In an outer-rotor drone motor, this part ties the magnet ring to the shaft and carries the propeller. Heights are measured from the propeller's seat, on the motor's axis. The magnet ring has a 101 mm bore, is 104 mm outside, and its top lies 10 mm below the seat; its bore starts with a lead-in 0.8 mm deep. Inside it the magnets begin 16 mm below the seat. The fixed winding, 92.4 mm across, ends 14 mm below, and the fixed tube round the bearings, 30 mm outside, 9 mm below. The inner ring of the upper bearing, 12 mm bore and 15.8 mm outside, ends 9 mm below; the 12 mm shaft passes through, and its screw and washer clamp down at 4 mm above the seat. The propeller has a 16 mm centring bore and four M4 screws on a 26 mm circle. It turns at up to 4,300 rpm with 8.6 N m and 223 N of lift. Cooling air must leave the motor at the top, and spray gets in. Production needs 6,000 a year.

Torque has to pass from a 101 mm ring to screws on a 26 mm circle, with air escaping between. A shallow cone on 18 posts does both: the gaps between the posts are vents 4.5 mm high. A380 die casting forms them without cutting, which pays at 6,000 a year.

The posts' ends reach 3.5 mm into the ring and are bonded there. At 8.6 N m the bond carries 170 N on some 250 mm², about 0.7 MPa.

The cone thickens to 7 mm under the seat, enough for the M4 threads. A small boss, 15.2 mm across at its end, bears only on the bearing's inner ring. The pilot stands 4 mm high and is 0.02 mm under the propeller's bore.

Casting accuracy isn't enough at 4,300 rpm. Spigot, hub face and bore are turned in one chucking; seat and pilot are then turned true to them. The bell is balanced after bonding.

The part in build123d (millimetres):

```python
"""Bell cap. A shallow cone on posts: the gaps between them are the vents, and their ends are bonded into the magnet ring. The propeller's seat and pilot are turned true to the bore.
z points up the motor's axis, and the propeller's seat lies at z = 93."""

import math
from collections import namedtuple
from build123d import *

CARRIER_TOP = 84
BEARING_BORE = 12
BELL_D = 104
BELL_BORE = 101
BELL_TOP = 83
VENTS = 18
VENT_H = 4.5
CAP_TOP = 93
SEAT_D = 52
PILOT_D = 16
PILOT_TOP = 97
HUB_PCD = 26
PITCH = {3: 0.5, 4: 0.7, 5: 0.8, 6: 1, 8: 1.25, 10: 1}
Z = Vector(0, 0, 1)
Hole = namedtuple("Hole", "at along d depth tap sink ream", defaults=(0, 0, False))


def polar(r, angle):
    return r * math.cos(math.radians(angle)), r * math.sin(math.radians(angle))


def circle_of(d, count, first=45):
    return [polar(d / 2, first + k * 360 / count) for k in range(count)]


def outline(corners, plane=Plane.XY):
    """A flat face through corners (u, v) or (u, v, radius)."""
    if sum(a[0] * b[1] - a[1] * b[0] for a, b in zip(corners, [*corners[1:], corners[0]])) < 0:
        corners = corners[::-1]
    spots, edges, ends = [Vector(c[0], c[1]) for c in corners], [], []
    for k, c in enumerate(corners):
        a, b = (spots[k - 1] - spots[k]).normalized(), (spots[(k + 1) % len(spots)] - spots[k]).normalized()
        r, half = c[2] if len(c) > 2 else 0, math.radians(a.get_angle(b)) / 2
        ends.append((spots[k] + a * r / math.tan(half), spots[k] + (a + b).normalized() * (r / math.sin(half) - r), spots[k] + b * r / math.tan(half)) if r else (spots[k],) * 3)
    for k, (start, middle, end) in enumerate(ends):
        if (end - start).length > 1e-6:
            edges.append(Edge.make_three_point_arc(start, middle, end))
        if (ends[(k + 1) % len(ends)][0] - end).length > 1e-6:
            edges.append(Edge.make_line(end, ends[(k + 1) % len(ends)][0]))
    return plane * Face(Wire(edges))


def rounded(x0, x1, y0, y1, r=0):
    return [(x0, y0, r), (x1, y0, r), (x1, y1, r), (x0, y1, r)]


def drafted(face, along, length, draft=1):
    """The face drawn out along a direction, narrowing by its draft; a negative draft widens it."""
    along = Vector(along).normalized()
    face = face if face.normal_at().dot(along) > 0 else -face
    return Solid.extrude_taper(face, along * length, draft) if draft else Solid.extrude(face, along * length)


def tapered(corners, z0, z1, draft=1):
    return drafted(outline(corners, Plane.XY.offset(z0)), (0, 0, z1 - z0), abs(z1 - z0), draft)


def turned(profile, axis=Axis.Z):
    """A body of revolution from (radius, place along the axis)."""
    return Solid.revolve(outline(profile, Plane.XZ) if axis == Axis.Z else outline([(p[1], p[0], *p[2:]) for p in profile]), 360, axis)


def core_d(hole):
    return round(hole.d - PITCH[hole.d] + 0.025, 1) if hole.tap else hole.d


def drill(holes):
    """Cuts the holes, each with its drill's point, thread and countersink, from the piece that is being built."""
    cuts = []
    for h in holes:
        r, mouth = core_d(h) / 2, [(h.sink / 2 + 1, 1), (h.d / 2, -(h.sink - h.d) / 2)] if h.sink else [(h.d / 2, 1)]
        thread = [(h.d / 2, -h.tap), (r, -h.tap)] if h.tap else []
        cuts.append(Plane(Vector(h.at), z_dir=-Vector(h.along)).location * turned([(0, 1), *mouth, *thread, (r, -h.depth), (0, -h.depth - 0.6 * r)]))
    for cut in cuts:
        add(cut, mode=Mode.SUBTRACT)


def tapped_through(at, along, d, wall):
    return Hole(at, along, d, wall + 3.5 * PITCH[d], wall + 2 * PITCH[d])


CAP_BORE, CAP_CORE_D, CAP_SPIGOT_D, CAP_SPIGOT_Z, CAP_RIM_Z, CAP_STOCK = BEARING_BORE, 10.4, BELL_BORE - 0.06, BELL_TOP - 3.5, BELL_TOP + VENT_H, 0.4


def pilot_outside():
    """0.02 under the hub plate's reamed bore, with a lead-in."""
    r = PILOT_D / 2 - 0.01
    return [(r, CAP_TOP), (r, PILOT_TOP - 0.4), (r - 0.4, PILOT_TOP)]


def cap_holes():
    return [tapped_through((x, y, CAP_TOP), -Z, 4, 7) for x, y in circle_of(HUB_PCD, 4)]


blank = False

r, stock, bore = BELL_D / 2, CAP_STOCK * blank, CAP_BORE / 2
hole = [(CAP_CORE_D / 2, PILOT_TOP + stock), (bore - 0.3, CARRIER_TOP - stock)] if blank else [(bore, PILOT_TOP), (bore, CARRIER_TOP)]
seat = [(SEAT_D / 2 - 3, CAP_TOP + stock), (PILOT_D / 2 + stock + 0.15, CAP_TOP + stock), (PILOT_D / 2 + stock - 0.1, PILOT_TOP + stock)] if blank else pilot_outside()
with BuildPart() as cap:
    add(turned([(47.8, CAP_SPIGOT_Z), (CAP_SPIGOT_D / 2 + stock * 0.5, CAP_SPIGOT_Z), (CAP_SPIGOT_D / 2 + stock, BELL_TOP - stock), (r - 0.15, BELL_TOP - stock), (r, CAP_RIM_Z), (r - 1, CAP_RIM_Z + 1), (47.3, CAP_RIM_Z + 1)]))
    post = tapered(rounded(45, r + 2, -2.8, 2.8), CAP_RIM_Z + 1, CAP_SPIGOT_Z - 1, 2)
    add(Compound([post.rotate(Axis.Z, k * 360 / VENTS) for k in range(VENTS)]), mode=Mode.INTERSECT)
    add(turned([*hole, (7.6, CARRIER_TOP - stock), (8, CAP_TOP - 7), (18, CAP_TOP - 7, 1), (22, CAP_TOP - 2.5, 2), (27, CAP_TOP - 2.5), (47, CAP_RIM_Z), (r, CAP_RIM_Z), (r - 0.1, CAP_RIM_Z + 2, 1),
                (SEAT_D / 2, CAP_TOP), *seat]))
    if not blank:
        drill(cap_holes())

result = cap.part
```
